This is the lower end of a vertical generator's housing, round its 256 mm fan, which turns between 34 and 90 mm above the mounting face and blows outward. The face sits on a plate with a 150 mm pilot bore, four M10 bolts on 230 mm and four 11 mm drain holes on 236 mm, each 25° clockwise of a bolt seen from above; a cup fixed by four M6 screws on 117 mm meets the part 6 mm below the face and holds a 100 mm bearing, whose top, 26 mm below, must be kept down; the 54 mm shaft passes through. At 91 mm stands the frame, 323.85 mm outside and bored 290 mm, with six M8 threads on 307 mm, and inside it a sheet baffle takes three M4 screws on 281 mm. A slotted guard round the outside takes four M5 screws, 3.5 kN hangs from the M10 bolts during lifting, and the room drips.

Fan chamber, bearing stop and frame support all meet here, so I cast them as one piece in iron. A single sand core forms the chamber and its six air windows, each 97 × 38 mm and centred 54 mm up, beside the fan's blades. The pillars between them carry the load and hide the long M8 screws, whose heads are sunk into the underside.

The floor is 10 mm thick. Ribs and pads add 12 mm at the M10 bolts, giving 22 mm of thread for the lifting load. The pockets between the ribs could hold water, so each has an 8 mm weep hole.

Below the face, a 150 mm pilot centres the part in its plate. A 100 mm nose enters the cup and stops 0.1 mm above the bearing. Pilot and nose are cut first, and the upper spigot is then turned true to the nose, so bearing and frame share one axis.

CAD program (CadQuery, mm):

```python
"""Lower shield. The fan chamber with its outlet windows. The spigot below centres the bearing cup and holds the bearing down."""

import math
import cadquery as cq

SPIGOT_PLAY = 0.06
CAST_FILLET, DRAFT = 3, 2
END_THREAD = 14
LEGS = 4
LEG_START = -108
MOUNT_CIRCLE, MOUNT_START, PILOT_D = 230, LEG_START + 45, 150
FRAME_D, FRAME_BORE = 323.85, 290  # 12 inch pipe with a 7/8 inch wall
SHIELD_Z = 606
FRAME_Z = 697
WINDOWS, WINDOW_START, WINDOW_WIDTH, WINDOW_Z, WINDOW_HEIGHT, WINDOW_CORNER, WINDOW_DEPTH = 6, -93.5, 97, 660, 38, 5, 42
BAND_START = -103
BAND_SEAM = BAND_START + 135
BAND_SCREWS = [(BAND_SEAM + side * 4, z) for side in (-1, 1) for z in (620, 688)]
CUP_D = 135
PILOT_Z = 600
SHIELD_FLOOR = 616
SHIELD_INNER_R = 136
SHIELD_SPIGOT = 5
MOUNT_PAD, FLOOR_RIB, BAND_THREAD = 28, (9, 12), 10  # rib: width, height
WEEP_D, WEEP_CIRCLE, WEEP_START = 8, 236, LEG_START + 20
TIE_CIRCLE = 307
TIE_START = WINDOW_START + 180 / WINDOWS
TIE_SINK = 9
NOSE_BORE = 86
LOWER_BEARING = (45, 100, 25)
LOWER_BEARING_Z = 555
CUP_CIRCLE = 117
CUP_SCREWS = 4
CUP_PLAY = 0.1
FAN_BORE = 54
BAFFLE_CIRCLE = 281
BAFFLE_SCREWS = 3
BAFFLE_THREAD = 9
PITCH = {4: 0.7, 5: 0.8, 6: 1, 8: 1.25, 10: 1.5, 12: 1.75, 16: 2, 20: 2.5}
CLEAR = {4: 4.5, 5: 5.5, 6: 6.6, 8: 9, 10: 11, 12: 13.5, 16: 17.5}
CAP_HEAD = {5: (8.5, 4), 6: (10, 5), 8: (13, 6)}  # head, key


def circle_of(count, d, z=0, start=0):
    """Places evenly round the shaft."""
    return cq.Workplane("XY", origin=(0, 0, z)).polarArray(d / 2, start, 360, count)


def copies(tool, places):
    """The tool at each of the places."""
    return places.eachpoint(lambda place: tool.val().moved(place), useLocalCoordinates=True).combine()


def revolved(points):
    """A section (radius, height) revolved about Z."""
    return cq.Workplane("XZ").polyline(points).close().revolve(360, (0, 0, 0), (0, 1, 0))


def lean(height):
    """What a cast wall of that height gains by its draft."""
    return round(height * math.tan(math.radians(DRAFT)), 1)


def tapped(d, depth, beyond=3):
    """A blind thread, drilled so many pitches deeper."""
    core, floor = (d - PITCH[d]) / 2, -depth - beyond * PITCH[d]
    return revolved([(0, 0), (d / 2, 0), (d / 2, -depth), (core, -depth), (core, floor), (0, floor - 0.6 * core)])


def shield_room(top):
    """The lower shield's inside up to that height, as cast: four pockets between the centre pad, the ribs and the pads for the mounting threads."""
    floor, (rib_width, rib) = SHIELD_FLOOR - SHIELD_Z, FLOOR_RIB
    wall = SHIELD_INNER_R - lean(FRAME_Z - SHIELD_FLOOR - rib)
    room = (
        revolved([(0, floor + rib), (wall, floor + rib), (wall + lean(top - floor - rib), top), (0, top)])
        .faces("<Z").edges().fillet(CAST_FILLET)
    )
    pad_tangent = math.hypot(MOUNT_CIRCLE / 2, MOUNT_PAD / 2)  # where a pad's round end runs into its straight sides
    sketch = (
        cq.Sketch()
        .circle(wall - CAST_FILLET - 1)
        .circle(CUP_D / 2 + 2, mode="s")
        .parray(MOUNT_CIRCLE / 4, 0, 360, LEGS)
        .rect(MOUNT_CIRCLE / 2, rib_width, mode="s")
        .reset()
        .parray(MOUNT_CIRCLE / 2 + MOUNT_PAD / 2, 0, 360, LEGS)
        .slot(MOUNT_PAD, MOUNT_PAD, mode="s")
        .reset()
        .clean()
        .vertices()
        .filter(lambda v: abs(v.Center().Length - pad_tangent) > 0.1)
        .fillet(2 * CAST_FILLET)
        .reset()
    )
    pockets = (
        cq.Workplane("XY", origin=(0, 0, floor + rib))
        .placeSketch(sketch)
        .extrude(-rib, taper=DRAFT)
        .rotate((0, 0, 0), (0, 0, 1), MOUNT_START)
    )
    return room.union(pockets).faces("<Z").edges().fillet(CAST_FILLET)


def shield_windows(past=0):
    """The six openings through the lower shield's wall, carried on so far past it."""
    window = (
        cq.Workplane("XY")
        .box(WINDOW_DEPTH + past, WINDOW_WIDTH, WINDOW_HEIGHT, centered=(False, True, True))
        .edges("|X").fillet(WINDOW_CORNER)
        .translate((-WINDOW_DEPTH, 0, 0))
    )
    return copies(window, circle_of(WINDOWS, FRAME_D, WINDOW_Z - SHIELD_Z, WINDOW_START))


r, spigot, pilot, nose = FRAME_D / 2, (FRAME_BORE - SPIGOT_PLAY) / 2, (PILOT_D - SPIGOT_PLAY) / 2, (LOWER_BEARING[1] - SPIGOT_PLAY) / 2
top, frame, seat = FRAME_Z + SHIELD_SPIGOT - SHIELD_Z, FRAME_Z - SHIELD_Z, PILOT_Z - SHIELD_Z
low, hole = LOWER_BEARING_Z + LOWER_BEARING[2] + CUP_PLAY - SHIELD_Z, FAN_BORE / 2 + 1

shield = revolved([
    (hole, 0), (NOSE_BORE / 2, 0), (NOSE_BORE / 2, low),
    (nose - 1, low), (nose, low + 1), (nose, seat),
    (pilot - 1, seat), (pilot, seat + 1), (pilot, 0),
    (r, 0), (r, frame), (spigot, frame),
    (spigot, top - 0.5), (spigot - 0.5, top), (hole, top),
])
shield = shield.cut(shield_room(top)).cut(shield_windows(past=5))

ties = circle_of(WINDOWS, TIE_CIRCLE, 0, TIE_START)
shield = shield.cut(ties.circle(CLEAR[8] / 2).extrude(frame))
shield = shield.cut(ties.circle(CAP_HEAD[8][0] / 2 + 0.5).extrude(TIE_SINK))
shield = shield.cut(circle_of(LEGS, MOUNT_CIRCLE, 0, MOUNT_START).circle(10 / 2).extrude(SHIELD_FLOOR - SHIELD_Z + FLOOR_RIB[1]))
shield = shield.cut(circle_of(LEGS, WEEP_CIRCLE, 0, WEEP_START).circle(WEEP_D / 2).extrude(SHIELD_FLOOR - SHIELD_Z))  # a weep hole in each pocket

cup_thread = tapped(6, END_THREAD).rotate((0, 0, 0), (1, 0, 0), 180)
shield = shield.cut(copies(cup_thread, circle_of(CUP_SCREWS, CUP_CIRCLE, seat)))

band_thread = tapped(5, BAND_THREAD).rotate((0, 0, 0), (0, 1, 0), 90)
for turn, z in BAND_SCREWS:
    shield = shield.cut(band_thread.translate((r, 0, z - SHIELD_Z)).rotate((0, 0, 0), (0, 0, 1), turn))

shield = shield.cut(copies(tapped(4, BAFFLE_THREAD), circle_of(BAFFLE_SCREWS, BAFFLE_CIRCLE, top, WINDOW_START)))

result = shield
```
